A motor mount on a drone's arm is a box, and this is one of its upright walls. From the motor axis, at mid-height, M3 screws enter the box's end blocks 56 mm inboard and 57 mm outboard; the blocks' outer faces are 61 mm either way, and horizontal plates close the box 23.5 mm above and below. A 70 g speed controller, 72 mm long and 17 mm high, is screwed to the wall's inner face by two M3 screws 25 mm either way. Its cooling fins are on its upper and lower faces and need outside air. The motors lift with up to 172 N midway between the blocks, and the box's two upright walls help to bring half of that back from the outer block, up to 43 N each. The controller adds its weight at up to 5 g. The yearly need is 240.

The wall sees at most 43 N of shear, under 1 MPa beside the windows, and 3.4 N from the controller at 5 g, so low mass matters more than strength. Phenolic laminate 2 mm thick has about half the density of aluminium, and a router cuts outline, windows and holes from sheet in one setting.

The wall is 122 × 47 mm and fills the space between the horizontal plates. Six windows of 22 × 9 mm stand in two rows, from 9 to 18 mm above and below mid-height. The controller reaches 8.5 mm either way, so the windows open straight onto the gaps over its finned faces.

Between the rows an unbroken strip 18 mm high carries all four screws. Their holes are 3.4 mm, which lets the wall settle against its neighbours. The windows have 3 mm corner radii, which a router bit can follow.

CAD program (FreeCAD, mm):

```python
"""Mount side."""

import FreeCAD as App
import Part
from FreeCAD import Vector

PANEL_T = 2
CLEAR = {3: 3.4, 4: 4.5, 5: 5.5}
MOUNT_L = 122
MOUNT_H = 47
FLANGE_T = 10
END_T = 8
WINDOW_L, WINDOW_H, WINDOW_PITCH, WINDOW_Z = 22, 9, 38, 13.5
ESC_SCREWS = 50
MOUNT_ENDS = (FLANGE_T / 2 - MOUNT_L / 2, MOUNT_L / 2 - END_T / 2)
SIDES = (-1, 1)


def holes(points, d):
    return [Part.makeCylinder(d / 2, PANEL_T, Vector(x, y, 0)) for x, y in points]


part = Part.makeBox(MOUNT_L, MOUNT_H, PANEL_T, Vector(-MOUNT_L / 2, -MOUNT_H / 2, 0))

window = Part.makeBox(WINDOW_L, WINDOW_H, PANEL_T, Vector(-WINDOW_L / 2, -WINDOW_H / 2, 0))
corners = [e for e in window.Edges if abs(e.Vertexes[0].Z - e.Vertexes[1].Z) > PANEL_T / 2]
window = window.makeFillet(3, corners)

cutters = [
    window.translated(Vector(i * WINDOW_PITCH, side * WINDOW_Z, 0))
    for i in (-1, 0, 1)
    for side in SIDES
]
cutters += holes([(x, 0) for x in MOUNT_ENDS] + [(side * ESC_SCREWS / 2, 0) for side in SIDES], CLEAR[3])

result = part.cut(cutters)
Part.show(result)
```
